A robot's face is a dark, glossy window with two lit eyes behind it. Design the window.

- Datum: midway between the ears, with y pointing back.
- The head behind ends in a rounded outline, about 215 mm wide and 135 mm high. It lies in a plane through y -52 mm that leans back 16 degrees. The window must carry on its surface without a step.
- It is bonded to a rim 1.5 mm thick that lies 0.2 mm in front of that plane.
- The eyes' flat black carrier stands at y -97 mm and must not touch the window. Its sides run back to the rim, 3 mm inside the head's surface.
- The eyes must read clearly, while the carrier stays unseen with the light off.
- Loads: wiping and the odd knock.
- 50 a year, without a mould.

The window curves both ways, so it can't be bent from sheet, and 50 a year don't pay for a mould. Printing in clear resin is left: unlike sintered nylon, it can be polished until it is transparent. A tinted lacquer then darkens it, so that the lit eyes show and the black carrier doesn't.

The shape is a dome with an even 2.5 mm wall that continues the head's surface. Its crown is a flat of 21 x 13 mm at y -117.7 mm, whose faint edge is blended in polishing. That leaves 18.2 mm between its inner face and the carrier at the middle, but only 0.5 mm round the carrier's edge and sides, which a warped print can use up. So each window is tried on dry, flush with the rim all round, before it is bonded.

The edge is cut parallel to the joint, 1.7 mm before it, and sits on the bonding rim. There are no holes, bosses or ribs: they would show through and get in the way of polishing.

The part in CadQuery (millimetres):

```python
"""Visor."""

import math
import cadquery as cq


def polar(r, angle):
    return r * math.cos(math.radians(angle)), r * math.sin(math.radians(angle))


WALL = 2.5  # printed covers
HEAD = [(-118, -107, 107, -73, 60, (3, 2.3)), (-58, -107, 107, -73, 60, (3, 2.3)), (-30, -110, 110, -75, 60, (3, 2.3)), (10, -109, 109, -73, 60, (3, 2.3)), (38, -102, 102, -68, 56, (2.8, 2.3)), (92, -100, 100, -66, 54, (2.7, 2.3))]  # y, x0, x1, z0, z1, fullness
VISOR_Y, VISOR_TILT = -52, 16
MASK_RIM = (-1.7, -0.2)


def section(z, x0, x1, y0, y1, n):
    """A closed outline at height z. n: 2 an ellipse, 6 nearly square; (toward y1, toward y0) if they differ."""
    x, y, count, fine = (x0 + x1) / 2, (y0 + y1) / 2, 28, []
    for k in range(721):
        c, s = polar(1, 90 + k / 2)
        power = n[s < 0] if isinstance(n, tuple) else n
        r = (abs(c) ** power + abs(s) ** power) ** (-1 / power)
        fine.append(cq.Vector(x + (x1 - x) * r * c, y + (y1 - y) * r * s, z))
    run = [0]
    for a, b in zip(fine, fine[1:]):
        run.append(run[-1] + (b - a).Length)
    points = []
    for k in range(count):
        s = run[-1] * k / count
        i = sum(length <= s for length in run) - 1
        points.append(fine[i] + (fine[i + 1] - fine[i]) * ((s - run[i]) / (run[i + 1] - run[i])))
    return cq.Wire.assembleEdges([cq.Edge.makeSpline(points, periodic=True, parameters=list(range(count + 1)))])


def closing(row, depth):
    """Rows that close an end over depth in a dome."""
    z, x0, x1, y0, y1, n = row
    x, y, rows = (x0 + x1) / 2, (y0 + y1) / 2, []
    for f in (0.1, 0.2, 0.3, 0.4, 0.5, 0.6, 0.7, 0.8, 0.87, 0.93, 0.97, 0.99, 1):
        rows.append((z + depth * (1 - math.sqrt(1 - f * f)), x + (x0 - x) * f, x + (x1 - x) * f, y + (y0 - y) * f, y + (y1 - y) * f, n))
    return rows


def even(rows):
    """Rows at even steps, on curves that pass through the given ones and never overshoot them."""
    flat = [(*r[:5], *(r[5] if isinstance(r[5], tuple) else (r[5], r[5]))) for r in rows]
    steps = [math.hypot(b[0] - a[0], max(abs(v - u) for u, v in zip(a[1:5], b[1:5]))) for a, b in zip(flat, flat[1:])]
    rates = [[(v - u) / h for u, v in zip(a, b)] for a, b, h in zip(flat, flat[1:], steps)]
    slopes = [rates[0], *([2 * p * q / (p + q) if p * q > 0 else 0 for p, q in zip(a, b)] for a, b in zip(rates, rates[1:])), rates[-1]]
    out, count = [], max(round(sum(steps) / 15), 6)
    for i in range(count):
        s, k = i * sum(steps) / (count - 1), 0
        while k < len(steps) - 1 and s > steps[k]:
            s, k = s - steps[k], k + 1
        t, h = s / steps[k], steps[k]
        r = [(1 + 2 * t) * (1 - t) ** 2 * a + t * (1 - t) ** 2 * h * p + t * t * (3 - 2 * t) * b + t * t * (t - 1) * h * q for a, b, p, q in zip(flat[k], flat[k + 1], slopes[k], slopes[k + 1])]
        out.append((*r[:5], (r[5], r[6])))
    return out


def lofted(rows, wall, start, end, at):
    """A smooth solid along the normal of at through rows (z, x0, x1, y0, y1, n). start, end: depths of the domes that close it. With wall: the room inside."""
    def slope(k, i):
        a, b = rows[max(k - 1, 0)], rows[min(k + 1, len(rows) - 1)]
        return (b[i] - a[i]) / (b[0] - a[0])

    rows = [(r[0], *(r[i] + wall * math.hypot(1, slope(k, i)) * (1 if i % 2 else -1) for i in range(1, 5)), r[5]) for k, r in enumerate(rows)]
    for way, depth in ((1, start), (-1, end)):
        first, *rest = rows[::way]
        first = (first[0] + way * wall, *first[1:])
        rows = (closing(first, way * (depth - wall)) + rest)[::way]
    place = cq.Location(at)
    return cq.Workplane(obj=cq.Solid.makeLoft([section(*r).moved(place) for r in even(rows)]))


ALONG_Y = cq.Plane((0, 0, 0), (-1, 0, 0), (0, 1, 0))  # rows run backward, and their y is the height


def head_skin(wall=0):
    return lofted(HEAD, wall, start=56, end=50, at=ALONG_Y)


VISOR_PLANE = cq.Plane((0, VISOR_Y, 0), (1, 0, 0), (0, *polar(1, -VISOR_TILT)))  # looks backward

front = cq.Workplane(VISOR_PLANE).workplane(offset=MASK_RIM[0]).rect(400, 400).extrude(-200)

result = head_skin().intersect(front).cut(head_skin(WALL))
```
